Six silicone buttons on a steel cover each release one brake of a heavy robot arm. Nobody may press one by leaning on the cover or brushing past with a sleeve, yet a bare fingertip must reach each one easily.

The buttons stand in a row at 20 mm pitch. Each is 17 across at the cover and rises 4 above it. The cover has two 4.5 mm holes on the row's line, 88 to each side of its middle, reached from behind. Expect knocks from tools and some oil mist. We need 300 a year.

A flat bar with a well round each button answers this: a finger goes in, an elbow doesn't.

The bar is 8 thick, so a button that rises 4 lies 4 deep. The wells are 17.5 across, which clears the button's 17 and leaves 2.5 of metal between neighbours at 20 pitch. At 28 wide, the walls above and below are 5.25.

I make it of 6061-T6 aluminium, laser-cut from plate. It stands knocks, and it is thick enough to hold threads: two M4 go right through at ±88, with 8 mm of engagement, and the screws come from behind the cover. No head shows outside, so the guard can't be taken off without opening the box.

The ends reach 10 beyond the screws, with corners of 6. Tumbling takes the burrs off the wells before painting.

The part in CadQuery (millimetres):

```python
"""Button guard. Each brake button lies 4 deep in a well that only a fingertip enters"""

import cadquery as cq

BUTTONS = [(-50 + 20 * k, 12) for k in range(6)]
BUTTON_GUARD, BUTTON_GUARD_SCREWS = (196, 28, 8), [(-88, 0), (88, 0)]

guard = (
    cq.Workplane("XY")
    .box(*BUTTON_GUARD, centered=(True, True, False))
    .edges("|Z")
    .fillet(6)
)

# finger wells
guard = (
    guard.faces(">Z")
    .workplane(origin=(0, 0, BUTTON_GUARD[2]))
    .pushPoints([(u, 0) for u, _ in BUTTONS])
    .hole(17.5)
)

# screws
guard = (
    guard.faces(">Z")
    .workplane(origin=(0, 0, BUTTON_GUARD[2]))
    .pushPoints(BUTTON_GUARD_SCREWS)
    .hole(4)
)

result = guard
```
